A welding robot's cables rise through its turning base inside a fixed steel tube. We need something to keep them off the steel.
- The tube is 47 mm inside and 115 mm long, with square-cut ends. Each end gets one of these parts, and together they should cover the bore. The tube is 50 mm outside, and four screw heads round its lower end leave a 57 mm circle free.
- Seven lines of 6 to 16 mm pass through as a bundle 43.3 mm across.
- The lines bend away right at both mouths, and twist and rub as the robot turns 170 degrees either way.
- It must stay put without screws and go in by hand press.
- Dry, 0 to 60 °C. 3,000 a year.

The bundle needs 43.3 mm and the tube gives 47, so I bore the liner to 44 and have 1.5 mm left for the wall. Acetal slides well against cable jackets and turns cleanly from tube stock.

Each liner reaches 57 mm into the tube, so two of them leave a 1 mm gap in the middle and can't meet before their collars seat. Only the first 15 mm is a press fit, 47.1 mm in the 47 mm bore. Behind that the outside drops to 46.7, so the long thin part slides in freely and isn't squeezed onto the cables.

The press fit alone doesn't last down to 0 °C. Acetal shrinks about 0.1 mm per metre and degree more than steel, so 47 mm over 20 degrees loses 0.09 of the 0.1 mm, and the lower liner could drop out. A tighter fit alone won't cure it, as acetal relaxes in the warmth. At 47.3 mm the squeeze would be 0.49 mm at 60 °C. About half of that fades with time, and cooling to 0 °C takes 0.28 mm, more than is left.

So the first 15 mm has a groove round the outside, 3 mm wide and 0.5 mm deep, 6 mm from the collar. It's filled flush with epoxy just before the liner is pressed into the degreased tube. Epoxy hardly sticks to acetal, but it bonds to the steel and sets as a ring that stands in the groove. Even a fully relaxed liner is only 0.28 mm smaller than the tube's bore at 0 °C, so it can't slip past that ring. The wall under the groove is still 1 mm. Before the rest are made, a pair should spend a week in a tube at 60 °C and then still hold at 0 °C.

The collar is 55 mm across and 2.5 mm thick. It stops the liner at the tube's end and covers the steel edge. The lines bend over the mouth, so its inner edge has a 4 mm radius.

The model, in build123d:

```python
"""Tube liner."""

from build123d import *

LEAD_IN = 0.5  # chamfer of the bore's inner end and of the collar's rim


def outline(*points):
    """A polygon; a third number rounds that corner."""
    if sum(a[0] * b[1] - a[1] * b[0] for a, b in zip(points, points[1:] + points[:1])) < 0:
        points = points[::-1]
    with BuildSketch() as shape:
        Polygon(*[p[:2] for p in points], align=None)
        for x, y, radius in [p for p in points if len(p) > 2]:
            fillet(shape.vertices().sort_by_distance((x, y, 0))[0], radius)
    return shape.sketch


def lathe(*profile):
    """A body of revolution about z from (diameter, z); a third number chamfers that corner."""
    points = []
    for before, (d, z, *size), after in zip(profile[-1:] + profile[:-1], profile, profile[1:] + profile[:1]):
        here = Vector(d / 2, z)
        near = [here + (Vector(p[0] / 2, p[1]) - here).normalized() * size[0] for p in (before, after)] if size else [here]
        points += [(p.X, p.Y) for p in near]
    with BuildPart() as solid:
        revolve(Plane.XZ * outline(*points), Axis.Z)
    return solid.part


TUBE_BORE = 47
TUBE_FLANGE_T = 3
TUBE_TOP = 146
TUBE_SEAT = 34  # top of the flange at the tube's lower end; like TUBE_TOP, a height above the robot's underside
LINER_BORE, LINER_COLLAR, LINER_MOUTH = 44, (55, 2.5), 4  # an acetal liner in each end, with a mouth of this radius
TUBE_UNDER = TUBE_SEAT - TUBE_FLANGE_T
TUBE_L = TUBE_TOP - TUBE_UNDER
LINER_L, LINER_GRIP = (TUBE_L - 1) / 2, 15
LINER_GROOVE = 6, 3, 0.5  # distance from the collar, width and depth; filled flush with epoxy, which holds the liner when the press fit fades

(collar, thick), tight, easy = LINER_COLLAR, TUBE_BORE + 0.1, TUBE_BORE - 0.3
start, wide, deep = LINER_GROOVE
with BuildPart() as liner:
    add(lathe((LINER_BORE, -LINER_L, LEAD_IN), (easy, -LINER_L, 0.3), (easy, -LINER_GRIP - 1), (tight, -LINER_GRIP),
               (tight, -start - wide), (tight - 2 * deep, -start - wide), (tight - 2 * deep, -start), (tight, -start), (tight, 0), (collar, 0), (collar, thick, LEAD_IN), (LINER_BORE, thick)))
    fillet(liner.faces().sort_by(Axis.Z)[-1].inner_wires()[0].edges(), LINER_MOUTH)

result = liner.part
```
